Design the sliding bracket that sets how far forward a standing robot holds each of its user's shins. Datum: the middle of the shin shell's front face, x rearward.

A steel plate, 56 mm high and 4 mm thick, lies against the shell's front; its top leans 14° forward. Your piece joins that plate's front face. Four M5 screw heads sit on the same face, 16 mm to each side of the middle.

The frame's arm is a flat upright plate with two M8 threads on the datum's level, at x = -87 and x = -69 in the rearmost setting. Its outer face lies 4 mm nearer the robot's middle than the datum. From there the shin support must slide 26 mm forward. A plastic cover, with a 32 mm high opening at x = -50, encloses the arm.

The shin pushes forward with about 370 N, some 50 mm above the datum. 2,000 a year.

I make this as one flat 8 mm S355 plate, laser cut, lying beside the frame's arm and clamped by both M8 bolts.

One slot serves both bolts. They stand 18 mm apart, so a 9 mm slot with 44 mm between its end centres gives the 26 mm of travel. Two bolts also stop the plate from turning. The shin makes 370 x 0.05 = 18.5 N m; across the slotted 30 mm height that is 16 MPa. The push along the slot is held by clamping friction, so the bolts must be tight.

The edges run parallel, 30 mm apart, until about x = -27. There they flare over 20 mm radii, so gently that the plate still clears the cover's opening at full travel, to a 46 mm long edge cut at 14° for the weld. At 8 mm thick it stands clear of the screw heads on both sides.

The part in FreeCAD (millimetres):

```python
"""Knee tongue. Slides on the knee arm. x runs rearward and y up from the middle of the shell's front, which lies at z = 4, halfway through the plate."""

import math
import FreeCAD as App
import Part
from FreeCAD import Vector


def toward(start, length, angle):
    """The point (x, y) that lies so far from start, at that angle above +x."""
    return (start[0] + length * math.cos(math.radians(angle)), start[1] + length * math.sin(math.radians(angle)))


def rounded_outline(corners):
    """A face through corners (x, y) or (x, y, radius)."""
    points = [Vector(c[0], c[1], 0) for c in corners]
    bends = []  # for each corner its point, or the start, middle and end of its arc
    for i, c in enumerate(corners):
        p = points[i]
        if len(c) == 2:
            bends.append([p])
            continue
        back = (points[i - 1] - p).normalize()
        ahead = (points[(i + 1) % len(points)] - p).normalize()
        half = back.getAngle(ahead) / 2
        reach = c[2] / math.tan(half)
        middle = p + (back + ahead).normalize() * (c[2] / math.sin(half) - c[2])
        bends.append([p + back * reach, middle, p + ahead * reach])
    edges = []
    for i, bend in enumerate(bends):
        edges.append(Part.LineSegment(bends[i - 1][-1], bend[0]).toShape())
        if len(bend) == 3:
            edges.append(Part.Arc(*bend).toShape())
    return Part.Face(Part.Wire(edges))


def slot(x, length, width):
    """A face along x, centred on (x, 0), with that length between the centres of its ends."""
    a, b, r = x - length / 2, x + length / 2, width / 2
    return Part.Face(Part.Wire([
        Part.LineSegment(Vector(a, -r, 0), Vector(b, -r, 0)).toShape(),
        Part.Arc(Vector(b, -r, 0), Vector(b + r, 0, 0), Vector(b, r, 0)).toShape(),
        Part.LineSegment(Vector(b, r, 0), Vector(a, r, 0)).toShape(),
        Part.Arc(Vector(a, r, 0), Vector(a - r, 0, 0), Vector(a, -r, 0)).toShape(),
    ]))


CLEAR = {3: 3.4, 4: 4.5, 5: 5.5, 6: 6.6, 8: 9, 12: 13}  # clearance holes of metric screws
KNEE_Z = 450
KNEE_ARM_T = 8
KNEE_BOLTS_X = (171, 189)
KNEE_AT, KNEE_TILT = (258, KNEE_Z), 14  # the middle of the shell's front
KNEE_PLATE_T = 4
TONGUE_H, TONGUE_FLARE = 30, (-22, 20)  # its edges run parallel as far as it slides into the knee cover; where they spread, and the radius there

end = toward((0, 0), -KNEE_PLATE_T, KNEE_TILT)
low, high, front = toward(end, -23, 90 + KNEE_TILT), toward(end, 23, 90 + KNEE_TILT), KNEE_BOLTS_X[0] - 10 - KNEE_AT[0]
flare, radius = TONGUE_FLARE
outline = rounded_outline([(front, -TONGUE_H / 2, 6), (flare, -TONGUE_H / 2, radius), low, high, (flare, TONGUE_H / 2, radius), (front, TONGUE_H / 2, 6)])
tongue = outline.extrude(Vector(0, 0, KNEE_ARM_T))
tongue = tongue.cut(slot(KNEE_BOLTS_X[0] + 22 - KNEE_AT[0], 44, CLEAR[8]).extrude(Vector(0, 0, KNEE_ARM_T)))

result = tongue
Part.show(result)
```
